Join a servo motor to the strain wave gear of a robot's elbow. Datum: the joint axis and the rear face of the gear's fixed ring, positive toward the motor.

- Ring: outside Ø70, 7.5 mm thick. Its front 3.5 mm is held in a housing. Twelve M3 screws on Ø62 must clamp the ring into that housing from the motor's side. The ring's bore is about Ø51.
- Wave generator: its hub, Ø21, turns at up to 5,000 rpm and reaches +4.7.
- Motor: face at +15.7, pilot Ø50 × 2.5, four 4.5 mm holes on Ø70, 1.3 kg. A Ø14 sealing track on its shaft reaches 11 mm from its face.

The gear is greased; none may reach the motor or leak round the ring. Free room is Ø83, beside cables. The motor reacts with about 2 N m. One per robot, 400 robots a year.

The motor shaft has to run true to the gear, so one turned piece registers on both: a rim 3 mm deep over the ring's Ø70 outside, and a Ø50 recess for the motor's pilot. With 3.5 mm of the ring in the housing, 1 mm stays free between the two registers, so the screws clamp the ring and not the rims.

Grease is held in three places. A 14 × 24 × 6 lip seal runs on the shaft's track. Round the ring's bore, a 1.5 mm O-ring lies in a step 1.2 mm deep, squeezed by a fifth. The O-ring can't guard the ring's front joint, in the housing: through a dry one, grease could creep to the screw holes and out at the 1 mm gap. So the ring is fitted with a thin film of anaerobic flange sealant on its degreased front face, between the teeth and the screw holes. The screws press the film out until metal meets metal, so the ring still sits square. If the ring is ever taken out, both faces are cleaned and the film is laid anew.

The hollow is 5.5 mm deep, which leaves 0.8 mm to the turning hub.

Twelve M3 heads lie in counterbores 3.5 mm deep on the motor's side, so the motor sits flat over them. The motor has its own four M4 threads and comes off while this plate stays on the gear.

The outside is Ø82. Loads are small, so 6061 aluminium does; the ring's register and the seal seat are cut in one chucking. The motor's recess, on the other side, is bored in a second one, trued on the ring's register.

CAD program (FreeCAD, mm):

```python
"""A3 motor plate. Here z points away from the motor: the ring's rear face is at z = -30.8, and the motor's face at z = -46.5."""

import math

import FreeCAD as App
import Part
from FreeCAD import Vector

LEAD = 0.5
SEAL = (14, 24, 6)
SERVO_PILOT, SERVO_PCD = 50, 70
SEAL_TRACK = 11
CUP_OD, CUP_WIDE, CUP_PCD, CUP_SCREWS, CUP_SCREW = 70, 7.5, 62, 12, 3
CUP_LENGTH, CUP_PITCH_D, CUP_PROUD = 33.5, 50.8, 4.7
PLATE = 82
BEARING_SEAT = -2
SEAL_SEAT = 4.2
O_RING = 1.5
THREAD = {3: (0.5, 3.4, 5.5, 2.5), 4: (0.7, 4.5, 7, 3)}
DRILL_POINT = 140
Z = Vector(0, 0, 1)


def polar(radius, angle):
    return radius * math.cos(math.radians(angle)), radius * math.sin(math.radians(angle))


def bolt_circle(diameter, count, start=0.0):
    return [polar(diameter / 2, start + 360 * k / count) for k in range(count)]


def spun(points):
    """The solid of a half section (radius, height), about the z axis."""
    corners = [Vector(r, 0, z) for r, z in points]
    face = Part.Face(Part.makePolygon(corners + corners[:1]))
    return face.revolve(Vector(0, 0, 0), Z, 360)


def chamfered(points):
    """A half section whose corners (radius, height, chamfer) are broken."""
    section = []
    for before, (r, z, *size), after in zip(points[-1:] + points, points, points[1:] + points[:1]):
        for other in (before, after) if size else ():
            step = size[0] / math.hypot(other[0] - r, other[1] - z)
            section.append((r + (other[0] - r) * step, z + (other[1] - z) * step))
        section += [] if size else [(r, z)]
    return section


def tapped(z, points, size, grip):
    """Threads for screws that go up from z by grip."""
    pitch = THREAD[size][0]
    thread = grip + 1.6 * pitch
    depth = thread + 1.6 * pitch
    r = size / 2
    core = r - pitch / 2
    tip = depth + core / math.tan(math.radians(DRILL_POINT / 2))
    hole = spun([(0, z - 0.2), (r, z - 0.2), (r, z + thread), (core, z + thread), (core, z + depth), (0, z + tip)])
    return [hole.translated(Vector(x, y, 0)) for x, y in points]


def counterbored(z, points, size, thick, sink):
    holes = []
    for x, y in points:
        mouth = Vector(x, y, z - 0.2)
        holes.append(Part.makeCylinder((THREAD[size][2] + 0.5) / 2, sink + 0.2, mouth))
        holes.append(Part.makeCylinder(THREAD[size][1] / 2, thick + 0.4, mouth))
    return holes


def drum_motor_plate():
    """An O-ring in the step seals the ring's rear face; its front face is set in the housing with flange sealant."""
    back = BEARING_SEAT - CUP_LENGTH - SEAL_TRACK
    spline_seat = BEARING_SEAT - (CUP_LENGTH - CUP_PROUD - CUP_WIDE)
    o_ring_bore = round(CUP_PITCH_D + 0.4)
    face, outside, step = spline_seat - CUP_WIDE, PLATE / 2, o_ring_bore / 2 + O_RING + 0.2
    seal, hollow, squeezed = back + SEAL_SEAT, CUP_PITCH_D / 2 - 4, 0.8 * O_RING

    body = spun(chamfered(
        [(SEAL[0] / 2 + 2, back + 3), (SERVO_PILOT / 2, back + 3), (SERVO_PILOT / 2, back, LEAD), (outside, back, LEAD), (outside, face + 3, LEAD),
         (CUP_OD / 2, face + 3, LEAD), (CUP_OD / 2, face), (step, face), (step, face - squeezed), (hollow, face - squeezed), (hollow, seal + SEAL[2]),
         (SEAL[1] / 2, seal + SEAL[2], LEAD), (SEAL[1] / 2, seal), (SEAL[0] / 2 + 2, seal)]))

    # Circular spline screws
    holes = counterbored(back, bolt_circle(CUP_PCD, CUP_SCREWS), CUP_SCREW, face - back, CUP_SCREW + 0.5)
    # Motor screws
    holes += tapped(back, bolt_circle(SERVO_PCD, 4, 45), 4, 8)
    return body.cut(holes)


result = drum_motor_plate()
Part.show(result)
```
